Closes the battery bay in the underside of a robot vacuum. Datum: centre of the opening, outer face of the underside z = 0, z into the robot, mm.

- Opening: 88.7 x 24.7, corners of radius 1.5, with a ledge at z = 1.6. Inside the ledge the bay is 70.4 x 19.8, centred on x = -1.5.
- At the -x end, a slot 8.8 wide runs behind a sill whose top is at z = 1.8; it goes back to x = -46.8.
- At (39.6, 0), a recess of Ø8.4 ends at z = 3.8 in a face with a pilot for a 2.3 x 8 screw, head Ø4.4 x 1.9.
- Cell: Ø18.6 x 69, centred at (-1.5, 0, 12.2). A foam pad, 50 x 10 x 2, is stuck to the door and presses it inwards.
- Only a screwdriver may open it. Nothing may stand out below z = 0.

One screw is enough if the other end hooks in. A tab 8 mm wide reaches 2.2 mm past the door's edge, behind the sill, so the door goes in tilted and swings shut. The screw at the far end keeps it closed to anyone without a tool.

The plate is 88 x 24 x 1.6 mm. It lies flush on the ledge with at least 0.35 mm of gap all round. At the screw it rises as a cup to 3.8 mm. The head sits 2.3 mm deep in it and is 1.9 mm high, so it stays 0.4 mm below the surface.

The pad has 1.3 mm between plate and cell and is squeezed by 0.7 mm. Two ribs, 3 mm high, run along both sides of it and stiffen the plate against its push. They stay clear of the cell.

Injection-moulded ABS gives tab, cup and ribs in one straight pull. A shallow groove near the screw takes a fingernail once the screw is out.

The part in CadQuery (millimetres):

```python
"""Battery door, in the robot's coordinates: the brief's datum lies at (0, 23, 6), and the axes point the same way."""

import math
import cadquery as cq

WALL = 1.8  # shell and base
THIN = 1.5  # inner mouldings
DRAFT = 1
SCREW_HEAD = (4.4, 1.9)
CLEAR_D = 2.8
BASE_Z = 6
FLOOR_Z = BASE_Z + WALL
CELL_D = 18.6
CELL_L = 69
CELL_X = -1.5
CELL_Y = 23
DOOR = (88, 24)
DOOR_T = 1.6
DOOR_TAB = (8, 2.2)
DOOR_SCREW_X, DOOR_CUP_D, DOOR_CUP_Z = 39.6, 7.6, 9.8


def lean(height, angle=DRAFT):
    return abs(height) * math.tan(math.radians(angle))


def pin(d, z0, z1):
    """A round on the screw's axis, of diameter d at its upper end z1, which widens by the draft angle on its way down to z0."""
    return (
        cq.Workplane("XY", origin=(DOOR_SCREW_X, CELL_Y, z0))
        .circle(d / 2 + lean(z1 - z0))
        .extrude(z1 - z0, taper=DRAFT)
    )


end, top = -DOOR[0] / 2, BASE_Z + DOOR_T

door = (
    cq.Workplane("XY", origin=(0, CELL_Y, top))
    .placeSketch(cq.Sketch().rect(*DOOR).vertices().fillet(1.3))
    .extrude(-DOOR_T, taper=3)
)

tab_post = (
    cq.Workplane("XY", origin=(end + 0.8, CELL_Y, top))
    .rect(1.6, DOOR_TAB[0])
    .extrude(FLOOR_Z + 0.2 - top)
)
tab = (
    cq.Workplane("XY", origin=(end + 0.8 - DOOR_TAB[1] / 2, CELL_Y, FLOOR_Z + 0.1))
    .rect(DOOR_TAB[1] + 1.6, DOOR_TAB[0])
    .extrude(1.3)
)
door = door.union(tab_post).union(tab)

# ribs beside the cell
ribs = (
    cq.Workplane("XY", origin=(CELL_X, CELL_Y, top))
    .rarray(1, CELL_D - 2.4, 1, 2)
    .slot2D(CELL_L - 6, 1.1)
    .extrude(3, taper=DRAFT)
)
door = door.union(ribs)

clearance = (
    cq.Workplane("XY", origin=(DOOR_SCREW_X, CELL_Y, BASE_Z))
    .circle(CLEAR_D / 2)
    .extrude(DOOR_CUP_Z - BASE_Z)
)
door = (
    door.union(pin(DOOR_CUP_D, top, DOOR_CUP_Z))
    .cut(pin(SCREW_HEAD[0] + 0.6, BASE_Z, DOOR_CUP_Z - THIN))
    .cut(clearance)
)

# nail groove
groove = (
    cq.Workplane("XY", origin=(DOOR_SCREW_X - 8, CELL_Y, BASE_Z))
    .slot2D(11, 1.4, 90)
    .extrude(0.6)
)
result = door.cut(groove)
```
